A control aerial rides between the two motor plates at each rear corner of a multirotor. This part holds it there. Origin: on the motor's axis, midway between the plates; x points outward from the craft.

Needs:
- Two round spacers, 6 mm across, at x = 10.7 and y = ±17.3 mm. The plates' inner faces are at z = ±10.1 mm. The clip goes on before the upper plate.
- Aerial: a block 5 × 14 × 5 mm in the middle of a thin rod 146 mm long. The rod lies along y at x = 1.5 mm, z = 0, and is laid in from above.
- Its 1.1 mm lead leaves the block toward the craft.
- Motor screw heads stand 3 mm in from each plate at x = 6.7, y = ±6.7 mm.
- Two struts, 4 mm thick, stand on edge between the plates and run in toward the craft, one on each side of the motor's axis. Their outer ends lie 8.5 to 14 mm from it in y and reach out to x = -0.7 mm at most.
- No added metal near the aerial, no rattle beside the motors, and only 3 g to carry.
- 600 a year.

Nylon leaves the aerial's field alone, and 600 a year is printing work, so the clip is powder-printed PA12.

Two sleeves, 9.2 mm outside with 6.3 mm bores, slide over the spacers. They are 18.55 mm tall, which leaves 1.6 mm under the upper plate for a 2 mm O-ring on each. The squeezed rings hold the clip down against vibration without a screw.

A bar 3 mm thick and 8 mm high joins the sleeves and carries the cradle. The cradle is 7 mm high, so it passes between the motor screw heads. Its trough is 5.2 mm wide for the 5 mm block and open at the top and both ends. The aerial is laid in from above and its arms run out freely; a spot of glue keeps it there. A 2.4 mm slot in the inner wall lets the lead out toward the craft.

CAD program (CadQuery, mm):

```python
"""Dipole clip. Two sleeves on the outer spacers, and a cradle between them"""

import cadquery as cq

POST_L, GRIP = 20, 0.15  # the struts stand taller than the spacers, so that the screws spring the plates onto them
BAY = POST_L + GRIP
OUTER_POST = (10.7, 17.3)
CORNER_POSTS = [OUTER_POST, (OUTER_POST[0], -OUTER_POST[1])]
POST_D = 6
HOOD_GAP = 1.6
DIPOLE_AT = 1.5
DIPOLE_BLOCK = (5, 14, 5)
UP = (True, True, False)

posts = cq.Workplane("XY").workplane(offset=-BAY / 2).pushPoints(CORNER_POSTS)

clip = (
    posts.circle(4.6).extrude(BAY - HOOD_GAP)
    .union(
        cq.Workplane("XY")
        .box(3, 2 * OUTER_POST[1] - 6, 8)
        .translate((OUTER_POST[0] - 1, 0, 0))
    )
    .union(
        cq.Workplane("XY")
        .box(DIPOLE_BLOCK[0] + 7.4, DIPOLE_BLOCK[1] - 2, DIPOLE_BLOCK[2] + 2)
        .translate((DIPOLE_AT + 2, 0, -0.5))
    )
    .cut(
        cq.Workplane("XY")
        .box(DIPOLE_BLOCK[0] + 0.2, DIPOLE_BLOCK[1], BAY, centered=UP)
        .translate((DIPOLE_AT, 0, -DIPOLE_BLOCK[2] / 2))
    )
    .cut(
        cq.Workplane("XY")
        .box(4, 2.4, BAY, centered=UP)
        .translate((DIPOLE_AT - 4, 0, -1))
    )
    .cut(
        cq.Workplane("XY")
        .workplane(offset=-BAY / 2)
        .pushPoints(CORNER_POSTS)
        .circle(POST_D / 2 + 0.15)
        .extrude(BAY)
    )
)

result = clip
```
